Where a robot's forearm turns in its housing, a lip seal keeps grease in and dust out. The seal needs a surface to run on, and the forearm needs something to bear against. Measure from the front face of the bearing's inner ring.

- The sleeve goes over a 90 mm shaft that ends 18.7 mm from that face.
- The aluminium forearm is clamped on from the front. Its recess is 100.06 mm across and 4 deep, with the floor at 19 mm. It must be centred, and must press the inner ring home without touching the shaft.
- Seal: 100 × 120 × 8, its lip at about 7 mm. It is already in place when the sleeve is pushed in.
- Clamping force: about 120 kN.
- Speed: up to 435° a second, reversing.
- 200 a year.

One plain ring does three jobs: it spaces the forearm from the bearing, centres it, and gives the seal its track.

It is 19 mm long, 0.3 more than the shaft beyond the bearing, so all the clamping force reaches the inner ring. The outside is 99.96, which fits the forearm's recess, and the bore is 90.02. That leaves a wall of 5 mm. On the aluminium, 120 kN over 1,125 mm² is 107 MPa.

The sleeve enters the seal with its bearing end first. That end tapers at 20°, 2 mm off the radius over 5.5 mm, so the lip rides up without being cut and then runs on the full diameter at 7 mm.

C45 hollow bar is turned, hardened on the outside and ground there and in the bore. A soft track would wear into a groove under the lip.

The model, in OpenSCAD:

```openscad
// Seal sleeve. z = 0 is the back face of the bearing's inner ring; the front face, from which the brief measures, is z = 16.

$fn = 180;

PLAY = 0.04;  // off the diameter of every pilot
LEAD = 0.6;  // lead-in chamfer
SEAL_LEAD = 20;  // degrees, where a shaft enters its seal: DIN 3760

ROLL_BEARING = [90, 130, 16];
NECK_SEAL = [100, 120, 8];
BARREL_FRONT = 430;
ROLL_SEAT = BARREL_FRONT - 2 - ROLL_BEARING[2];
ROOT_X = BARREL_FRONT + 13;
ROOT_PILOT = 4;
ROLL_LENGTH = ROOT_X + ROOT_PILOT - ROLL_SEAT;

start = ROLL_BEARING[2];
end = ROLL_LENGTH;
outside = (NECK_SEAL[0] - PLAY) / 2;  // radius
bore = (ROLL_BEARING[0] + PLAY / 2) / 2;  // radius
cone = 2;  // what the lead-in for the lip seal takes off the radius, at the start

module seal_sleeve() {
    rotate_extrude()
        polygon([
            // outside
            [outside - cone, start],
            [outside, start + cone / tan(SEAL_LEAD)],
            [outside, end - LEAD],
            [outside - LEAD, end],
            // bore
            [bore + LEAD, end],
            [bore, end - LEAD],
            [bore, start + LEAD],
            [bore + LEAD, start]
        ]);
}

seal_sleeve();
```
